Hold the front glass of a sealed sewer camera, so that a workshop can change a scratched one by unscrewing a single piece.

Datum: the flat front face of the aluminium camera housing, forward positive. The face is 43 x 45 mm. It has an M27 x 1 thread, 8 mm deep, and round it a groove from 31 to 35 mm diameter, 1.15 deep, with an O-ring of 1.5 mm cord that your part must press flat. The camera's lens is 14 mm in diameter and reaches 2.5 mm ahead of the face. The glass is a toughened disc, 28 x 3 mm, and must not touch it.

Water at 10 m depth presses on the glass with 1 bar. The front scrapes along silt and pipe walls. One per crawler, 400 a year.

A threaded ring with a seat for the glass is a turned part. I make it of 6061-T6, the housing's kind of metal, and anodise it black against stray light.

The head is 38 mm across: it covers the O-ring groove and stays inside the housing's face. Screwed home, it squeezes the ring by 0.35 mm, or 23 %. The threaded end is 7 mm long, 1 less than the housing's thread, and 2 mm of it is a relief under the head, so the head can seat flat.

The glass is bonded into a 28.4 mm seat from the front, so water presses it onto its ledge, with 0.1 x π x 14² = 62 N. The ledge lies 3.5 mm ahead of the face, 1 mm clear of the lens. The 20 mm bore leaves a 4.2 mm wide ledge, 4 mm of it under the glass, and 3 mm of room round the lens.

The head is 8 mm long and its seat 4.5 deep, so the glass sits 1.5 mm below the rim, and the rim takes the scraping.

CAD program (build123d, mm):

```python
"""Lens bezel."""

from build123d import *

BEZEL_D = 38
BEZEL_L = 8
BEZEL_M = 27
BEZEL_THREAD = 7
BEZEL_RELIEF = (25.4, 2)
BEZEL_BORE = 20
BEZEL_BEVEL, THREAD_LEAD = 1, 0.8
WINDOW_SEAT = 28.4
WINDOW_DEEP = 4.5


def outline(points):
    """A polygon through the points, whichever way round they run."""
    area = sum(a[0] * b[1] - b[0] * a[1] for a, b in zip(points, [*points[1:], points[0]]))
    Polygon(*(points if area > 0 else points[::-1]), align=None)


def turned(points):
    """A half section (radius, z), to revolve about Z."""
    with BuildSketch(Plane.XZ) as half:
        outline(points)
    return half.sketch


m, r, (relief, wide), seat = BEZEL_M / 2, BEZEL_D / 2, BEZEL_RELIEF, WINDOW_SEAT / 2
with BuildPart() as bezel:
    revolve(turned([(BEZEL_BORE / 2, -BEZEL_THREAD), (m - THREAD_LEAD, -BEZEL_THREAD), (m, THREAD_LEAD - BEZEL_THREAD), (m, -wide), (relief / 2, -wide), (relief / 2, 0),
                    (r, 0), (r, BEZEL_L - BEZEL_BEVEL), (r - BEZEL_BEVEL, BEZEL_L), (seat + BEZEL_BEVEL, BEZEL_L), (seat, BEZEL_L - BEZEL_BEVEL),
                    (seat, BEZEL_L - WINDOW_DEEP), (BEZEL_BORE / 2, BEZEL_L - WINDOW_DEEP)]), Axis.Z)

result = bezel.part
```
